An optical sensor that checks small parts has to stand above a slotted table. Two plates carry it, one on the table and one under the sensor, with tubular spacers 13 mm across and 20 mm long between them. Please make them one design; we need 6,000 a year.

From the sensor's centre: its body is 98 × 46 mm, with four M6 threads in its base at x = ±40, y = ±15 mm, 11 mm deep. Screws for these come up from the table side through both plates, and nothing may stand proud of the lower plate's underside. Two further M6 bolts go down from above into slot nuts in a single table slot, at x = ±62 mm, and must be reachable with the sensor in place.

The load is the 190 g sensor and an accidental push of 50 N from the robot's tool. Dry, indoor use.

Flat and lightly loaded, this is a job for laser-cut sheet: 6 mm 5052-H32.

The middle is 104 × 56 mm, a little larger than the sensor all round. Two ears, 22 mm wide, extend it to 140 mm, so the table bolts at ±62 mm stay clear of the sensor's body. There the 6.6 mm holes keep 4.7 mm of metal to the end.

The four sensor screws have countersunk heads, since the lower plate must lie flat on the table. The countersinks are 3.4 mm deep and leave 2.6 mm of straight hole beneath.

The outline and both hole patterns are symmetrical about both centrelines. The same plate can therefore be turned over for the upper place, where its countersinks simply stay empty. The stack is 6 + 20 + 6 = 32 mm high, so 40 mm screws reach 8 mm into the sensor.

CAD program (CadQuery, mm):

```python
"""Fixture plate."""

import cadquery as cq

CLEAR = {3: 3.4, 4: 4.5, 5: 5.5, 6: 6.6, 8: 8.5, 12: 13}
SUNK_HEAD = 2.24  # ISO 10642: head diameter over thread diameter
FIXTURE = (140, 56, 6)
FIXTURE_BOLTS = 124
FIXTURE_LEGS = (80, 30)
PART_SENSOR = (98, 46, 30)


def rounded_plate(length, width):
    return (
        cq.Workplane("XY")
        .box(length, width, FIXTURE[2], centered=(True, True, False))
        .edges("|Z")
        .fillet(4)
    )


result = (
    rounded_plate(FIXTURE[0], 22)
    .union(rounded_plate(PART_SENSOR[0] + 6, FIXTURE[1]))
    .faces("<Z")
    .workplane(origin=(0, 0, 0))
    .rarray(FIXTURE_BOLTS, 1, 2, 1)
    .hole(CLEAR[6])
    .faces("<Z")
    .workplane(origin=(0, 0, 0))
    .rarray(*FIXTURE_LEGS, 2, 2)
    .cskHole(CLEAR[6], SUNK_HEAD * 6, 90)
)
```
